The drone's tank is filled from below when it lands on a fixed spout. Design the port. The datum is its face against the tank's gasket, on the axis, with z up.

- Tank: a flat floor with a 56 mm hole, a gasket, and three M5 screws from below on an 82 mm circle.
- Spout: 31.75 mm across, with a conical nose 21 mm wide at the end. Its O-ring has a 3.5 mm cord and is 33.5 mm outside. Landed, the nose is at z = -12 and the ring at -23, give or take 10. With the nose at -52 it may still be 37 mm off-centre, but it floats.
- Flap: it closes onto a seat at z = 12 with a bead 27.8 to 29.8 mm across. It turns on a 2 mm pin at x = 21, z = 15, and its hinge is 13.2 mm wide. Its heel, 4.4 mm thick, reaches 5.5 mm past the pin, and must stop with the flap 48 degrees open. A torsion spring shuts the flap; its fixed leg bears on the port at x = 23.6.

60 L/min of crop chemicals pass through. Neighbours leave a circle of 130 mm. We build 2,000 a year.

Crop chemicals and a shape full of ribs point to injection-moulded PP-GF30.

The spout's ring seals on a plain bore of nominally 32 mm. With draft it is 32.3 mm where the ring lands, which squeezes the cord by about 17%. The bore runs from z = -35 to -4, so the ring stays in it over the whole 20 mm of height error.

Below it, eighteen 2.4 mm ribs slope inward from a radius of 49 mm at the mouth. The nose's radius is 10.5 mm, so a rib catches a spout 38 mm off. With nine ribs, the limit midway between two would be only 33 mm, 4 mm short of the need: at 37 mm off there would be room for a nose 23.7 mm wide, so the 21 mm nose could slip in between and jam. Midway between two of the eighteen, the first of which stands at 10 degrees from x, a nose 37 mm off climbs inward at 21 degrees, against 24 on a rib, and slides at a friction of up to 0.37; PP on steel has about 0.3. Twelve ribs would catch it too, but at 14 degrees it would stick from 0.2. The screws' 8.5 mm heads stay 1.7 mm clear of the ribs. Ribs then guide as a solid funnel would, without thick plastic, and a skirt 102 mm across ties them together.

A 4 mm flange carries the three screws, which sit between ribs. Above it a neck with a 26 mm bore ends in the flap's seat. Two lugs hold the hinge pin, whose holes are reamed after moulding, and a small block stops the opened flap and takes the spring's fixed leg.

The model, in FreeCAD:

```python
"""Fill port."""

import math
import FreeCAD as App
import Part
from FreeCAD import Vector

Y, Z = Vector(0, 1, 0), Vector(0, 0, 1)
SIDES = (-1, 1)


def sin(degrees):
    return math.sin(math.radians(degrees))


def cos(degrees):
    return math.cos(math.radians(degrees))


def tan(degrees):
    return math.tan(math.radians(degrees))


def around(radius, count, start=0):
    return [(radius * cos(start + 360 * k / count), radius * sin(start + 360 * k / count)) for k in range(count)]


def rect(width, height, radius, x, y, z):
    a, b = width / 2 - radius, height / 2 - radius
    corners = [Vector(x + a, y + b, z), Vector(x - a, y + b, z), Vector(x - a, y - b, z), Vector(x + a, y - b, z)]
    if not radius:
        return Part.makePolygon([*corners, corners[0]])
    edges = []
    for k, corner in enumerate(corners):
        edges.append(Part.makeCircle(radius, corner, Z, 90 * k, 90 * k + 90))
        out = Vector(cos(90 * k + 90), sin(90 * k + 90), 0) * radius
        edges.append(Part.makeLine(corner + out, corners[(k + 1) % 4] + out))
    return Part.Wire(edges)


def outline(points, y=0):
    """Makes a face of (x, z) points across Y."""
    corners = [Vector(x, y, z) for x, z in points]
    return Part.Face(Part.makePolygon([*corners, corners[0]]))


def pad(width, height, radius, at, start, end, draft):
    """Extrudes a rectangle along Z, narrowing by the draft."""
    inset = abs(end - start) * tan(draft)
    base = rect(width, height, radius, *at, start)
    tip = rect(width - 2 * inset, height - 2 * inset, radius - inset if radius else 0, *at, end)
    return Part.makeLoft([base, tip], True, True)


def spin(profile):
    """Revolves a profile of (radius, z) points about Z."""
    return outline(profile).revolve(Vector(0, 0, 0), Z, 360)


def cross_hole(x, z, d, width):
    return Part.makeCylinder(d / 2, width + 1, Vector(x, width / 2, z), -Y)


PORT_SCREWS = around(41, 3)
PORT_D, PORT_FLANGE, PORT_MOUTH, PORT_THROAT, PORT_SEAT = 102, 4, -52, -38, 12
PORT_BORE = 32
FLAP_HEEL = 23.6
FLAP_PIVOT, FLAP_PIN = (21, PORT_SEAT + 3), 2
PORT_HOLES = [cross_hole(*FLAP_PIVOT, FLAP_PIN, 22)]
cast = False

r, bore, boss = PORT_D / 2, PORT_BORE / 2, PORT_BORE / 2 + 3.2

# leads an off-centre spout in
rib = pad(40, 2.4, 0, (35, 0), -1, PORT_MOUTH, 0.5)
rib = rib.common(outline([(boss - 1, -1), (r - 2, -1), (r - 2, PORT_MOUTH + 0.5), (boss - 1, PORT_THROAT + 0.3)], -2).extrude(Y * 4))

port = spin([(13, PORT_SEAT), (15.8, PORT_SEAT), (16, 0), (r, 0), (r - 0.5, PORT_MOUTH), (r - 2.7, PORT_MOUTH), (r - 3.3, -PORT_FLANGE), (boss + 0.35, -PORT_FLANGE),
             (boss, PORT_THROAT), (bore + 0.28, PORT_THROAT + 3), (bore, -PORT_FLANGE), (13.2, -PORT_FLANGE)])
# so close that the spout's nose can't slip in between, and slides inward
added = [rib.rotated(Vector(0, 0, 0), Z, 10 + 360 * k / 18) for k in range(18)]
added += [pad(8, 4, 1, (FLAP_PIVOT[0], side * 8.8), 0, FLAP_PIVOT[1] + 4, 0.6) for side in SIDES]
added.append(pad(3.4 - 0.4 * 0, 15, 0, (FLAP_HEEL - 1.62, 0), 0, FLAP_PIVOT[1] - 5.5, 1))  # the flap's heel stops here
port = port.multiFuse(added).removeSplitter()

for x, y in PORT_SCREWS:
    port = port.cut(Part.makeCone(5.5 / 2, 5.5 / 2 - PORT_FLANGE * tan(1), PORT_FLANGE, Vector(x, y, -PORT_FLANGE)))
if not cast:
    port = port.cut(PORT_HOLES)

result = port
Part.show(result)
```
